The guard of a bench machine needs a see-through door in each side. The opening is 250 mm wide and 310 high in a frame of 20 mm profile, and the door should lie flush in it.

Measure from the opening's front edge and from its mid-height. Two hinges at the front have M4 screws at 13 mm, in pairs 14 mm apart, centred 117 mm above and below the middle. A magnet on an M4 screw, at 238 mm and mid-height, meets a catch on the rear post. A handle takes one M4 screw at 235 mm, 32 mm above the middle. Corner brackets fill both rear corners of the opening, with legs of 21.5 mm, 4.6 mm thick at their ends, and a slanted edge between those ends.

The door stops small lead clippings and a careless hand. Four a year, indoors.

Clear 3 mm acrylic lets the operator watch the cut, and laser cutting gives outline and holes in one pass with clean edges. The door weighs about 0.26 kg, little for two hinges and a magnet.

It measures 244 x 304 mm, which leaves 3 mm all round for hinge play and frame error. Because it lies flush, it would strike the brackets in the rear corners, so both are cut off at 45 degrees by 25 mm. About 3.5 mm then remains to the brackets' slanted edges. The front corners stay whole.

The six holes are 4.5 mm. Those for the hinges lie 10 mm in from the edge and the magnet's 9 mm, so there is sound material round each screw. The cut corners are rounded to 3 mm, since a sharp corner chips and scratches hands.

CAD program (build123d, mm):

```python
"""Door."""

import math
from functools import cache
from build123d import *

X, Y, Z = Vector(1, 0, 0), Vector(0, 1, 0), Vector(0, 0, 1)
SIDES = (-1, 1)
CUT = Mode.SUBTRACT
M4_CLEAR = 4.5
PROFILE = 20
DEPTH = 290
HEIGHT = 350
POST_Y = (PROFILE / 2, DEPTH - PROFILE / 2)
GLAZING = 3
DOOR_GAP, DOOR_CORNER = 3, 25
DOOR_Y = (PROFILE + DOOR_GAP, DEPTH - PROFILE - DOOR_GAP)
DOOR_HEIGHT = HEIGHT - 2 * (PROFILE + DOOR_GAP)
HINGE_HOLE = 11.5
HINGE_PITCH = 14
HINGE_Y, HINGE_RISE = POST_Y[0] + HINGE_HOLE, 117
HANDLE_Y = 255
HANDLE_RISE = 32
CATCH_Y = 258


def aim(at, way, across=None):
    """A place at a point, with its z along way."""
    way = Vector(way).normalized()
    return Location(Plane(Vector(at), across or (Y if abs(way.X) > 0.9 else X), way))


def boss(d, at, way, length, mode=Mode.ADD):
    with Locations(aim(at, way)):
        Cylinder(d / 2, length, align=(Align.CENTER, Align.CENTER, Align.MIN), mode=mode)


def bore(d, at, way, depth):
    boss(d, at, way, depth, CUT)


def outline(points):
    """A face in XY from corners (x, y) or (x, y, radius), its normal up."""
    turn = sum(a[0] * b[1] - b[0] * a[1] for a, b in zip(points, [*points[1:], points[0]]))
    face = Face(Wire.make_polygon([p[:2] for p in (points if turn > 0 else points[::-1])]))
    for x, y, radius in (p for p in points if len(p) == 3):
        face = face.fillet_2d(radius, [min(face.vertices(), key=lambda v: math.hypot(v.X - x, v.Y - y))])
    return face


def prism(points, axis, span, mode=Mode.ADD, at=Location()):
    """An outline extruded between two values: (y, z) along "x", (x, z) along "y", (x, y) along "z"."""
    plane, way = {"x": (Plane.YZ, X), "y": (Plane.XZ, Y), "z": (Plane.XY, Z)}[axis]
    face = outline(points).moved(at * Pos(way * span[0]) * Location(plane))
    extrude(face, span[1] - span[0], dir=(at * Pos(way)).position - at.position, mode=mode)


def flat(edge, windows, holes, thickness):
    with BuildPart() as plate:
        prism(edge, "z", (0, thickness))
        for window in windows:
            prism(window, "z", (0, thickness), CUT)
        for x, y, d in holes:
            bore(d, (x, y, 0), Z, thickness)
    return plate.part


def door_layout():
    """x runs to the rear from the guard's front, y up from its middle."""
    (front, rear), top = DOOR_Y, DOOR_HEIGHT / 2
    edge = [(front, -top, 1), (rear - DOOR_CORNER, -top, 3), (rear, DOOR_CORNER - top, 3), (rear, top - DOOR_CORNER, 3), (rear - DOOR_CORNER, top, 3), (front, top, 1)]
    hinges = [(HINGE_Y + HINGE_HOLE, a * HINGE_RISE + b * HINGE_PITCH / 2, M4_CLEAR) for a in SIDES for b in SIDES]
    return edge, [], [*hinges, (HANDLE_Y, HANDLE_RISE, M4_CLEAR), (CATCH_Y, 0, M4_CLEAR)]


@cache
def make_door():
    return flat(*door_layout(), GLAZING)


result = make_door()
```
